Between the pelvis and the chest of a small wooden drawing figure sits a loose ball, on which the trunk tilts and turns. Design that ball.

- Both neighbours have a spherical cup of 9.5 mm radius, whose rim lies 2.5 mm from the ball's centre.
- A spring clamps the stack with 10.2 N and runs through the ball. It is 6 mm across and follows the chest's axis.
- The spring hooks into a screw eye at the ball's centre. The eye's shank, up to 1.8 mm thick, comes up from the pelvis.
- The chest tilts up to 27 degrees on the pelvis, in any direction. The cups' rims must stay on the sphere.
- Friction alone holds the pose. The trunk's weight asks for about 8 N mm.
- 100,000 a year.

The cups fix the sphere at 19 mm, so the real choice is the hole. It must let the eye's shank lean 27 degrees when the ball follows the chest. At the ball's end, 7.6 mm from the centre, the shank's edge is then 7.6 × tan 27° + 0.9 / cos 27° = 4.9 mm off the axis. An 11 mm bore clears it by 0.6 mm. If the ball stays with the pelvis instead, the spring touches the bore at about 17 degrees and takes the ball along.

A wider bore would eat into the seat. Here the sphere starts 37 degrees from the axis and the cup's rim lies at 75, so the rim reaches the hole only after about 37 degrees of tilt.

With friction of 0.3 the ball holds 0.3 × 10.2 × 9.5 = 29 N mm. It is maple, turned, drilled and parted in one chucking. A flat land 0.25 mm wide at each end avoids a knife edge.

The model, in OpenSCAD:

```openscad
// Waist ball.

$fn = 96;

waist_r = 9.5;
waist_bore_d = 11;
bead_land = 0.25;

// Where a ball of radius r meets a bore of radius side, or a face that far from its centre.
function meets(r, side) = sqrt(r * r - side * side);

module bead_section(r, bore_d) {
    bore = bore_d / 2;
    land = bore_d / 2 + bead_land;
    z = meets(r, land);
    a = atan2(z, land);
    steps = 32;
    polygon(concat(
        [[bore, -z]],
        [for (i = [0:steps]) let (t = a * (2 * i / steps - 1)) r * [cos(t), sin(t)]],
        [[bore, z]]
    ));
}

rotate_extrude()
    bead_section(waist_r, waist_bore_d);
```
